The driven wheel of a tow tractor needs a hub between its tread and the wheel shaft. Datum: x along the axis, from the tyre's middle toward the gear case.

- Tread: polyurethane, 230 mm outside, 170 mm bore, 75 mm wide, cast on over 0.02 mm of primer a side.
- Shaft: 100 mm flange with its face at x = 22; 40 mm spigot from there to x = 8; five M10 threads on a 76 mm circle.
- The M10 × 25 screws go in from the side away from the gear case, which begins at x = 42.
- Load: 4,200 N on the wheel and up to 330 N m of torque, both ways.
- Worn treads are exchanged as a complete wheel.
- 200 a year.

To keep the shaft's overhang short, its flange sits inside the wheel rather than beside it. The hub is therefore a rim with an offset web, turned from a sawn slug of C45.

The rim is as wide as the tread, 75 mm, and 12 mm thick. Its outside is 169.96 mm, so that with primer it fills the 170 mm bore. Both sides are recessed to 146 mm. On the gear side this makes a pocket 15.5 mm deep for the 100 mm flange; on the other it leaves open access to the screw heads.

The web, from x = 8 to 22, is 14 mm thick and leaves 11 mm of each M10 × 25 in the flange. The 40 mm bore centres the wheel, so the five 11 mm holes need not. At 330 N m each screw's share is 330 / 0.038 / 5 = 1,740 N, which the clamped faces carry by friction.

The part in CadQuery (millimetres):

```python
"""Drive hub. The brief's x is z here: from the tyre's middle toward the gear case."""

import cadquery as cq

CLEAR = {3: 3.4, 4: 4.5, 5: 5.5, 6: 6.6, 8: 9, 10: 11}
BOND = 0.04
TYRE_W = 75
TYRE_BORE = 170
WEB_X = 8
FLANGE_X = 22
SPIGOT_D = 40
HUB_RECESS = 146
CHAMFER = 1

outer_r = (TYRE_BORE - BOND) / 2
recess_r = HUB_RECESS / 2
spigot_r = SPIGOT_D / 2

# Corners (radius, z) of the turned piece
DRIVE_HUB = [
    (recess_r, -TYRE_W / 2 + CHAMFER),
    (recess_r + CHAMFER, -TYRE_W / 2),
    (outer_r, -TYRE_W / 2),
    (outer_r, TYRE_W / 2 - CHAMFER),
    (outer_r - CHAMFER, TYRE_W / 2),
    (recess_r + CHAMFER, TYRE_W / 2),
    (recess_r, TYRE_W / 2 - CHAMFER),
    (recess_r, FLANGE_X),
    (spigot_r + CHAMFER, FLANGE_X),
    (spigot_r, FLANGE_X - CHAMFER),
    (spigot_r, WEB_X),
    (recess_r, WEB_X),
]

hub = (
    cq.Workplane("XZ")
    .polyline(DRIVE_HUB)
    .close()
    .revolve(360, (0, 0), (0, 1))
    .copyWorkplane(cq.Workplane("XY", origin=(0, 0, FLANGE_X)))
    .polarArray(38, 0, 360, 5)
    .hole(CLEAR[10])
)

result = hub
```
